This part closes the rear of a vane vacuum pump's chamber and carries the steel rotor's rear journal. Positions are x/y in mm from the rotor's axis, x right seen from the front, y up.

- Housing behind: recess ⌀88×2; inlet ⌀10 at −22.5/13; ballast air at 21.7/3.8; oil channel at 12.7/39, fed from above; M6 screws at ±31.5/−6.
- Rotor: journal ⌀17.96, 51 N, 1,440 rpm; its drive tongue starts 17 mm behind the chamber. Oil at 0.5 bar must surround the journal's chamber end. A shaft seal, 18×28×6, goes behind the bearing.
- Stator in front, ⌀88: M4 screws at 25.4/17.8 and −17.8/25.4; ⌀4 pins at ±32/4 that also align the front bearing; O-ring 74×2.
- Ballast valve: ⌀5.5 ball, ⌀4.2 spring fitted at 6.1 mm, pressed seat ⌀8×4. It should pass 0.24 m³/h.

Vacuum to 0.3 mbar, oil to 90 °C. 2,000 a year.

The plate is bearing, chamber wall and valve body in one, and the journal's play matters most. I make it of grey iron. An aluminium bore of 18 mm would grow about 18 × 0.000011 × 60 = 0.012 mm more than the steel journal over 60 °C, against a play of 0.04 mm. It is turned from continuous-cast bar, which needs no pattern. Then the running face is ground and the bearing honed.

At 16 mm thick it lets the drive tongue stand clear behind. The seal's seat takes 6.5 mm and the oil ring's chamfer 2 mm, which leaves a 7.5 mm bearing: 51 / (18 × 7.5) is 0.4 MPa.

The ballast bore steps down from 8 to 6.5 and 4.5 mm for seat, ball and spring, and ends in a 0.8 mm jet. Its flow is to be tested. The pin holes are reamed to 4 H7, as they line up both bearings. A 3 mm slot in the rim leads oil back to the channel.

The model, in build123d:

```python
"""Bearing plate."""

from math import cos, radians, sin, tan
from build123d import *

INLET_DRILL = 10
GROOVE_W, GROOVE_DEPTH = 2.6, 1.5  # for O-rings of 2 mm cord
JOURNAL = 18
PLAY = 0.04
UNIT_D = 88
PLATE_T = 16
UNIT_RING = 74
UNIT_SCREWS, DOWELS, DOWEL_DEPTH = [(-31.5, -6), (31.5, -6)], [(-32, 4), (32, 4)], 7
SEAL_D = 28
SEAL_SEAT = 6.5
SEAL_LEAD = (0.4, 1)
OIL_RING = 2
GUTTER_X = 12.5
GUTTER_Y = 39
GUTTER_W = 3
BALLAST_SEAT = (8, 4)
BALL_POCKET = (6.5, 10)
SPRING_POCKET = (4.5, 14)
BALLAST_JET = 0.8
PITCH = {4: 0.7, 5: 0.8, 6: 1, 8: 1.25}
CORE = {4: 3.3, 5: 4.2, 6: 5, 8: 6.8}
UP = (0, 0, 1)
DOWN = (0, 0, -1)
BASE = (Align.CENTER, Align.CENTER, Align.MIN)
CUT = Mode.SUBTRACT


def polar(r, angle):
    return r * cos(radians(angle)), r * sin(radians(angle))


def slope(angle):
    return tan(radians(angle))


INLET_PORT, BALLAST_PORT = polar(26, 150), polar(22, 10)
STATOR_SCREWS = [polar(31, a) for a in (35, 125)]


def at_z(spots, z):
    return [(u, v, z) for u, v in spots]


def turned(*profile):
    """The outline (r, z) revolved about Z."""
    with BuildPart() as part:
        with BuildSketch(Plane.XZ):
            Polygon(*profile, align=None)
        revolve(axis=Axis.Z)
    return part.part


def prism(plane, outline, length, draft=0, radius=0):
    """The outline drawn off the plane; it narrows by the draft."""
    with BuildPart() as part:
        with BuildSketch(plane) as sketch:
            Polygon(*outline, align=None)
            if radius:
                fillet(sketch.vertices(), radius)
        face, way = sketch.sketch.face(), plane.z_dir * length
        add(extrude(face if face.normal_at().dot(way) > 0 else -face, abs(length), taper=draft, mode=Mode.PRIVATE))
    return part.part


def oblong(w, h, u=0, v=0):
    return [(u - w / 2, v - h / 2), (u + w / 2, v - h / 2), (u + w / 2, v + h / 2), (u - w / 2, v + h / 2)]


def pegs(spots, way, d, length, draft=0, mode=Mode.ADD):
    with Locations(*[Plane(spot, z_dir=way) for spot in spots]):
        if draft:
            Cone(d / 2, d / 2 - length * slope(draft), length, align=BASE, mode=mode)
        else:
            Cylinder(d / 2, length, align=BASE, mode=mode)


def holes(spots, way, d, depth, draft=0):
    pegs(spots, way, d, depth, draft, CUT)


def tapped(spots, way, d, depth):
    holes(spots, way, d, depth)
    holes(spots, way, CORE[d], depth + 3 * PITCH[d])


def ring(inside, outside, height):
    return turned((inside / 2, 0), (outside / 2, 0), (outside / 2, height), (inside / 2, height))


def ring_groove(spot, way, bore):
    with Locations(Plane(spot, z_dir=way)):
        add(ring(bore + 2 - GROOVE_W, bore + 2 + GROOVE_W, GROOVE_DEPTH), mode=CUT)


def seal_seat(z, way, depth=SEAL_SEAT):
    """Outline (r, z) of a shaft seal's seat from its mouth at z."""
    return [(SEAL_D / 2 + SEAL_LEAD[0], z), (SEAL_D / 2, z + way * SEAL_LEAD[1]), (SEAL_D / 2, z + way * depth)]


def bearing_mouth(z, way):
    return [(JOURNAL / 2 + OIL_RING, z), (JOURNAL / 2 - 0.1, z + way * (OIL_RING + 0.1))]


def bored(outline):
    add(turned((0, outline[0][1]), *outline, (0, outline[-1][1])), mode=CUT)


def gutter(length):
    add(prism(Plane.XY, oblong(GUTTER_W, 10, GUTTER_X, GUTTER_Y + 5), length), mode=CUT)


with BuildPart() as plate:
    add(ring(JOURNAL, UNIT_D - 2 * PLAY, PLATE_T))
    chamfer(plate.edges().group_by(Axis.Z)[0].sort_by(SortBy.LENGTH)[-1], 0.4)
    bored(seal_seat(0, 1))
    bored(bearing_mouth(PLATE_T, -1))
    ring_groove((0, 0, PLATE_T), DOWN, UNIT_RING)
    holes(at_z(UNIT_SCREWS, 0), UP, 6.6, PLATE_T)
    holes(at_z(DOWELS, PLATE_T), DOWN, 4, DOWEL_DEPTH)
    holes(at_z(DOWELS, PLATE_T), DOWN, 3.8, DOWEL_DEPTH + 1)
    tapped(at_z(STATOR_SCREWS, PLATE_T), DOWN, 4, 7.5)
    holes(at_z([INLET_PORT], 0), UP, INLET_DRILL, PLATE_T)
    for step in (BALLAST_SEAT, BALL_POCKET, SPRING_POCKET):
        holes(at_z([BALLAST_PORT], 0), UP, *step)
    holes(at_z([BALLAST_PORT], 0), UP, BALLAST_JET, PLATE_T)  # it meters 0.24 m3/h, a tenth of the swept volume
    gutter(PLATE_T)

result = plate.part
```
